- 1,500 a year, for a robot's forearm joint.
- Keeps the wrist's wires off a hollow drive shaft that spins round them at up to 4,700 rpm.
- Datum: the reducer's output face; plus is toward the forearm.
- The shaft's bore is 14, from −53.5 to −1.
- A seal cover turns with the forearm. It has a 12.5 bore, a 30 diameter top face at +5.5, and four M2 threads on a 24 circle.
- The forearm leaves a 34 diameter opening round the axis.
- A plastic end bush with an 11 mm spigot, 6 long, goes into the rear end.
- The wires need at least 8.5 mm of free passage. They twist ±200° and leave the front end at an angle.
- Greased wires, indoors, no outside load.

The wires must never touch the spinning bore, so the tube has to line the whole shaft and be held from the forearm's end alone. I turn it from 6061-T6 and anodise it. Tube, flange face and bush seat come from one chucking, because a long tube held at one end shows every error of squareness.

The outside is 12.48 mm: a close fit in the seal cover, and 0.76 mm clear of the shaft all round. The bore is 10 mm. The tube reaches to −55, 1.5 mm past the shaft's end. There it is opened to 11 mm for the bush, which leaves 0.74 mm of wall.

A flange of 29 mm, 2 thick, takes four M2 screws. In front of it a collar gives enough metal for a 3 mm radius at the mouth, so that the wires bend over a round and not an edge.

The part in CadQuery (millimetres):

```python
"""Roll sleeve."""

import math
import cadquery as cq

PLAY = 0.04
CLEARANCE = 2.4
HUB, TOP, TUBE, WALL, REACH, RIM, CIRCLE = 30, 5.5, 12.5, 1.25, 55, 2, 24
COLLAR, CROWN, MOUTH = 18, 9.5, 3
BUSH_SEAT = 11  # in the sleeve's free end: reamed seat
BUSH_SPIGOT = 6
EDGE = 0.2


def sleeve():
    """A tube with a seat for its bush, a flange and a rounded mouth"""
    face = TOP + RIM
    tube = (TUBE - PLAY / 2) / 2
    flange = (HUB - 1) / 2
    collar = COLLAR / 2
    seat, seat_end = BUSH_SEAT / 2, BUSH_SPIGOT + 1 - REACH
    bore = TUBE / 2 - WALL
    bend = MOUTH * (1 - math.sqrt(0.5))

    return (
        cq.Workplane("XZ")
        .moveTo(tube - EDGE, -REACH)
        .lineTo(tube, -REACH + EDGE)
        .lineTo(tube, TOP)
        .lineTo(flange - EDGE, TOP)
        .lineTo(flange, TOP + EDGE)
        .lineTo(flange, face - EDGE)
        .lineTo(flange - EDGE, face)
        .lineTo(collar, face)
        .lineTo(collar, CROWN - EDGE)
        .lineTo(collar - EDGE, CROWN)
        .lineTo(bore + MOUTH, CROWN)
        .threePointArc((bore + bend, CROWN - bend), (bore, CROWN - MOUTH))
        .lineTo(bore, seat_end + EDGE)
        .lineTo(bore + EDGE, seat_end)
        .lineTo(seat, seat_end)
        .lineTo(seat, -REACH + EDGE)
        .lineTo(seat + EDGE, -REACH)
        .close()
        .revolve(360, (0, 0), (0, 1))
        .copyWorkplane(cq.Workplane("XY", origin=(0, 0, face)))
        .polarArray(CIRCLE / 2, 45, 360, 4)
        .circle(CLEARANCE / 2)
        .cutBlind(-(RIM + 0.5))
    )


result = sleeve()
```
